- Closes the rear end of a model robot's forearm and carries three dummy motors. It comes off to reach the plugs behind it.
- Datum: elbow axis height and the forearm's middle; x across, y up, z out of the end face.
- Forearm end: 40 wide, y = -29 to 18.3, corners R4, wall 1.5.
- Two M2 x 5 screws pass through the forearm's floor and roof, 6 inside the end face, at x = 0 and x = -3. The inner faces that they draw against lie at y = -26.5 and y = 16.5.
- Plugs: x = -13.4 to 7.4, y = -13.5 to -3, up to 1.5 short of the end face.
- Dummy motors: hollow, 19 square, with 8 mm square pegs 1.5 long, at (-9.7, 6.3), (9.7, 6.3) and (0, -20.3).
- It carries no arm load. Orange, indoors, ten a year.

With hardly any load, the cover can be as thin as the forearm's wall. It is a 1.5 mm resin plate with the forearm's outline and a 0.5 mm chamfer.

The screws come from above and below, so they need something to pull on inside. Two lugs, 5 deep, reach in from the plate and hold bonded M2 inserts. The upper one is 7 wide and the lower one 12. Their faces sit at y = -26.5 and 16.3, clear of the plugs. That makes them 42.8 mm apart, and they slide between forearm faces that are 43 mm apart. With no play there, a printed cover might jam. The upper screw draws the 0.2 mm shut. Both lugs' faces are kept free of paint, which would use up the play.

A lip, 2 deep and 1.25 thick, locates the cover with 0.25 mm all round. It follows the wall, so it also passes outside the plugs.

The dummies' pegs go into three square holes of 8.4 mm, right through the plate. The 0.2 mm on each side is for glue, and the square shape keeps the motors from turning. The lower hole runs over the root of the lower lug. If that lug were 7 mm wide like the upper one, it would be joined to the plate over only 2 of its 5 mm. At 12 mm, it also joins the plate for 1.8 mm on each side of the hole.

The model, in build123d:

```python
"""End cover, built on the brief's datum.

The forearm's rows, the screws and the dummies are listed in the forearm's axes: x to the rear from the elbow axis, y across, z up.
"""

from build123d import *

BOND = 0.2
PILOT = 0.5  # play of a printed spigot
LEAD_IN = 0.3
CLEAR = {2: 2.4, 2.5: 2.9, 3: 3.4, 4: 4.5}  # clearance holes, by thread
INSERT_LENGTH = {2: 3, 2.5: 4, 3: 5, 4: 6}  # knurled brass inserts, bonded into the resin
FOREARM_WALL = 1.5
FOREARM_HALF = 21
WEB_ROWS = [(-100, 6, -20.5, 10.5), (-87, 9.5, -22.1, 12.3), (-74, 12.8, -23, 13.3), (-61, 15.6, -23.9, 14.3),
            (-48, 17.8, -25.3, 16.3), (-35, 19.5, -27, 18.8), (-22, FOREARM_HALF, -28.3, 21)]  # x, half width, bottom, top
HOUSING_ROWS = [WEB_ROWS[-1], (20, FOREARM_HALF, -29, 20.5), (32.5, 20, -29, 18.3)]
END_SCREW_GRIP = 2
END_SCREW_X = 26.5
END_COVER_T = 1.5
LUG_PLAY = 0.2  # lets the lugs slide in between the forearm's faces; no paint on the lugs' faces
LUG_WIDTHS = (12, 7)  # lower and upper; the lower one reaches past the peg hole over its root
SMALL_PEG = 8
SMALL_AT = [(-9.7, 6.3, 0), (9.7, 6.3, 180), (0, -20.3, 0)]  # y, z, turn
FLIP = Rot(180, 0, 0)
TO_REAR = Rot(0, 90, 0)
END_COVER = Pos(HOUSING_ROWS[-1][0], 0, 0) * TO_REAR * Rot(0, 0, 90)  # x across, y up
END_SCREWS = [Pos(END_SCREW_X, 0, HOUSING_ROWS[1][2] + 0.5) * FLIP, Pos(END_SCREW_X, -3, HOUSING_ROWS[1][3] - 2)]
SMALL_DUMMIES = [Pos(y, z) * Rot(0, 0, turn) for y, z, turn in SMALL_AT]


def polygon(points, plane=Plane.XY, radius=0):
    with BuildSketch(plane) as sketch:
        with BuildLine():
            Polyline(*points, close=True)
        make_face()
        if radius:
            fillet(sketch.vertices(), radius)
    return sketch.sketch


def spin_at(places, profile, mode=Mode.SUBTRACT):
    """The same revolved feature at each place."""
    tool = revolve(polygon(profile, Plane.XZ), Axis.Z, mode=Mode.PRIVATE)
    with Locations(*places):
        add(tool, mode=mode)


def block(x, y, z, place=Location(), mode=Mode.ADD):
    with Locations(place * Pos(sum(x) / 2, sum(y) / 2, sum(z) / 2)):
        Box(abs(x[1] - x[0]), abs(y[1] - y[0]), abs(z[1] - z[0]), mode=mode)


def insert_seats(places, thread, room=2.0):
    """A bonded insert's seat, with room below it for the screw's tip."""
    r, tip, depth = (thread + 1 + BOND) / 2, CLEAR[thread] / 2, INSERT_LENGTH[thread]
    spin_at(places, [(0, -depth - room), (tip, -depth - room), (tip, -depth), (r, -depth), (r, -LEAD_IN), (r + LEAD_IN, 0), (0, 0)])


_, half, bottom, top = HOUSING_ROWS[-1]
lugs = [END_COVER.inverse() * screw * Pos(0, 0, -END_SCREW_GRIP - play) for screw, play in zip(END_SCREWS, (0, LUG_PLAY))]
with BuildPart() as cover:
    with BuildSketch():
        with Locations((0, (bottom + top) / 2)):
            RectangleRounded(2 * half, top - bottom, 4)
    extrude(amount=END_COVER_T)
    chamfer(cover.edges().group_by(Axis.Z)[-1], 0.5)
    with BuildSketch():  # locating lip and lugs
        with Locations((0, (bottom + top) / 2)):
            RectangleRounded(2 * (half - FOREARM_WALL) - PILOT, top - bottom - 2 * FOREARM_WALL - PILOT, 2.5)
            RectangleRounded(2 * (half - FOREARM_WALL) - 3, top - bottom - 2 * FOREARM_WALL - 3, 1, mode=Mode.SUBTRACT)
    extrude(amount=-2)
    for lug, width in zip(lugs, LUG_WIDTHS):
        block((-3.5, HOUSING_ROWS[-1][0] - END_SCREW_X), (-width / 2, width / 2), (-5, 0), lug)
    insert_seats(lugs, 2)
    for place in SMALL_DUMMIES:
        block(*[(-SMALL_PEG / 2 - BOND, SMALL_PEG / 2 + BOND)] * 2, (0, END_COVER_T), place, Mode.SUBTRACT)

result = cover.part
```
